- Control surface at the trailing edge of a drone's left wing. It tilts 22° up and down.
- Datum: inner end of the hinge line, which lies 0.6 mm under the upper surface at its ends and 0.8 mm midway, and runs outboard, swept back 15°.
- Bay in the wing: 489 mm wide, measured across the flight direction from 2.5 mm inboard of the datum, with ends parallel to it. The wing's face is upright, 0.5 mm ahead of the hinge line.
- Shape: continues the wing's surfaces, about 14 mm thick at the hinge, 3 mm at the trailing edge, some 52 mm aft.
- Hinge: a cloth strip, 0.3 mm thick, that reaches 8 mm aft of the hinge line, flush or lower.
- Control horn: 121 mm along the hinge and 17 mm aft. Its 16 × 16 mm foot goes below and a 16 × 16 × 1.5 mm plate above, joined by four 5 mm posts on a 10 × 10 mm grid, 7.8 mm long.
- Air load 10 N at 25 m/s.
- 300 a year.

At 14 mm thick there is little to gain by hollowing it. So it is pressed in one piece from closed-cell polystyrene foam, which epoxy grips, and covered with glass cloth.

Bare foam is too soft in twist. The horn sits near the inner end, and some 370 mm outboard of it are held in twist by the section alone. 10 N about 17 mm behind the hinge line make 170 N mm, or 0.35 N mm per mm of width. With a shear modulus of about 5 MPa and a torsion constant of about 10,000 mm⁴, the outer end gives way by 0.35 × 370² / (2 × 5 × 10,000) = 0.48 rad, or 27°, more than the whole 22° of travel. It therefore has a skin of 80 g/m² glass cloth in epoxy, about 0.08 mm thick, laid at 45° all round the section and lapped by 10 mm on the front face. This closed skin has about 430 mm⁴ at some 6,000 MPa, which leaves a twist of 0.35 × 370² / (2 × 6,000 × 430) = 0.009 rad, or about 0.5°. It adds about 8 g. It also lines the horn's recesses, where foot and plate press the 0.16 mm that it adds into the foam; the post holes are opened through it.

It is 479 mm wide, which leaves 5 mm at each end, so the swept ends don't rub when it tilts. Its front face begins 0.5 mm behind the hinge line and leans back 30° toward the underside. With the wing's upright face this makes a vee that stays open at 22° down.

The horn could tear out of foam if it were only glued on. Its foot and plate therefore clamp the foam between two flat recesses, 7.8 mm apart, which is the length of the posts. The post holes are 5.3 mm. The lower recess is longer toward the front.

Along the hinge the upper surface is lowered by 0.6 to 0.9 mm, to 8.5 mm aft of the hinge line, so the cloth lies below the airflow.

The part in FreeCAD (millimetres):

```python
"""Left elevon, in the drone's axes: X aft from the nose, Y toward the right tip, Z up.

The brief's datum lies at X 682, Y -628, Z 4.4.
This is the foam; its skin of glass cloth, 0.08 thick, is laid on it and not drawn."""

import math
import FreeCAD as App
import Part
from FreeCAD import Vector

ROOT_LE, ROOT_TE = 250, 695
ROOT_HALF, ROOT_CAMBER, ROOT_FORE = 26.5, 6, 0.35  # reflexed section, 12% thick
EDGE = 3
RIB = 3
BOOM = 20
BOOM_Y = 312
LEG_Y = BOOM_Y + BOOM / 2
WING_Y = LEG_Y + 2 * RIB
TIP_Y, SWEEP = 1157, 28
TRAILING_EDGE = [(WING_Y, ROOT_TE), (380, 696), (436, 699), (528, 712), (628, 735), (740, 766), (1115, 868), (1170, 883)]
TIP_LE_Z, TIP_TE_Z = -12, -3  # washout
HINGE_ENDS = ((682, 628), (812, 1112))
ELEVON_GAP, ELEVON_BEVEL = 5, 30
TAPE_W = 16
TAPE_SLOPE = 6
HORN_AT = 121
HORN_X = 17
HORN_PAD = 16
HORN_PITCH = 10
HORN_TOP = -2.6
HORN_SEAT = -10.4
HORN_POST = 5


def blend(rows, at):
    """A value between those of a table, on a curve that never overshoots."""
    k = max(i for i in range(len(rows) - 1) if i == 0 or rows[i][0] <= at)
    step = rows[k + 1][0] - rows[k][0]
    t = (at - rows[k][0]) / step
    rates = [(b[1] - a[1]) / (b[0] - a[0]) for a, b in zip(rows, rows[1:])]
    slopes = [rates[0], *(2 * p * q / (p + q) if p * q > 0 else 0 for p, q in zip(rates, rates[1:])), rates[-1]]
    return ((1 + 2 * t) * (1 - t) ** 2 * rows[k][1] + t * t * (3 - 2 * t) * rows[k + 1][1]
            + step * t * (1 - t) * ((1 - t) * slopes[k] - t * slopes[k + 1]))


def station(y):
    """The section at Y: leading and trailing edge, half thickness, camber, then the heights of the two edges."""
    lead, trail = ROOT_LE + (y - WING_Y) * math.tan(math.radians(SWEEP)), blend(TRAILING_EDGE, y)
    size, out = (trail - lead) / (ROOT_TE - ROOT_LE), (y - WING_Y) / (TIP_Y - WING_Y)
    return lead, trail, ROOT_HALF * size, ROOT_CAMBER * size, TIP_LE_Z * out, TIP_TE_Z * out


def fullness(u):
    return math.sqrt(u) * (1 - u) * (1 - ROOT_FORE * u)


FULLEST = max(fullness(k / 100) for k in range(20, 55))


def skin(x, y, side):
    """Height of the upper (side 1) or lower (side -1) skin."""
    lead, trail, thick, camber, z_lead, z_trail = station(y)
    u = min(max((x - lead) / (trail - lead), 0), 1)
    half = thick * fullness(u) / FULLEST
    middle = z_lead + (z_trail - z_lead) * u + camber * 10.5 * u * (1 - u) * (0.75 - u)
    return middle + side * (half + u * EDGE / 2)


def chord_shares(steps):
    """Shares of the chord, close together at the nose, and their side: from the upper trailing edge round to the lower."""
    reach = 0.94 * math.pi
    return [((1 - math.cos(reach * k / steps)) / (1 - math.cos(reach)), 1 if k < 0 else -1) for k in range(-steps, steps + 1)]


def airfoil(y):
    lead, trail = station(y)[:2]
    points = []
    for u, side in chord_shares(14):
        x = lead + (trail - lead) * u
        points.append(Vector(x, y, skin(x, y, side)))
    return points


def closed_spline(points):
    curve = Part.BSplineCurve()
    curve.interpolate(Points=points, Parameters=[float(k) for k in range(len(points))])
    return Part.Wire([curve.toShape(), Part.makeLine(points[-1], points[0])])


def lofted(y0, y1, count):
    ys = [y0 + (y1 - y0) * k / count for k in range(count + 1)]
    return Part.makeLoft([closed_spline(airfoil(y)) for y in ys], True, False, False, 8)


def pos(x, y, z):
    return App.Placement(Vector(x, y, z), App.Rotation())


def block(place, length, width, height):
    """A box standing on the middle of its floor."""
    box = Part.makeBox(length, width, height, Vector(-length / 2, -width / 2, 0))
    return box.transformed(place.toMatrix())


HINGE_POINTS = [Vector(x, y, skin(x, y, 1) - 0.6) for x, y in HINGE_ENDS]
HINGE_LENGTH = (HINGE_POINTS[1] - HINGE_POINTS[0]).Length
HINGE_WAY = (HINGE_POINTS[1] - HINGE_POINTS[0]).normalize()
HINGE_AFT = HINGE_WAY.cross(Vector(0, 0, 1)).normalize()
HINGE = App.Placement(HINGE_POINTS[0], App.Rotation(HINGE_AFT, HINGE_WAY, HINGE_AFT.cross(HINGE_WAY), "XYZ"))
LINKAGE = HINGE * pos(0, HORN_AT, 0)
TAPE = HINGE * App.Placement(Vector(0, HINGE_LENGTH / 2, 0), App.Rotation(Vector(0, 1, 0), TAPE_SLOPE))


def elevon_prism(bevel, start, inset):
    """All that lies behind the hinge, between the elevon's ends."""
    lean = math.tan(math.radians(bevel))
    y0, y1 = HINGE_ENDS[0][1] + inset, HINGE_ENDS[1][1] - inset
    outline = [(start, 5), (start, -1), (start + 24 * lean, -25), (90, -25), (90, 5), (start, 5)]
    profile = Part.Face(Part.makePolygon([Vector(x, -40, z) for x, z in outline]))
    prism = profile.extrude(Vector(0, HINGE_LENGTH + 80, 0)).transformed(HINGE.toMatrix())
    return prism.common(block(pos(760, (y0 + y1) / 2, -60), 400, y1 - y0, 120))


def tape_land():
    return block(TAPE, TAPE_W + 1, HINGE_LENGTH + 4, 4)


def make_right_elevon():
    elevon = lofted(WING_Y, TIP_Y + 10, 14).common(elevon_prism(ELEVON_BEVEL, 0.5, ELEVON_GAP / 2))
    elevon = elevon.cut(tape_land())
    elevon = elevon.cut(block(LINKAGE * pos(HORN_X, 0, HORN_TOP), HORN_PAD + 0.6, HORN_PAD + 0.6, 6))
    for x in (-HORN_PITCH / 2, HORN_PITCH / 2):
        for y in (-HORN_PITCH / 2, HORN_PITCH / 2):
            post = Part.makeCylinder(HORN_POST / 2 + 0.15, 30, Vector(HORN_X + x, y, HORN_TOP - 15))
            elevon = elevon.cut(post.transformed(LINKAGE.toMatrix()))
    elevon = elevon.cut(block(LINKAGE * pos(HORN_X - 3, 0, HORN_SEAT - 8), HORN_PAD + 6.6, HORN_PAD + 0.6, 8))
    return elevon.removeSplitter()


shape = make_right_elevon()

result = shape.mirror(Vector(0, 0, 0), Vector(0, 1, 0))
Part.show(result)
```
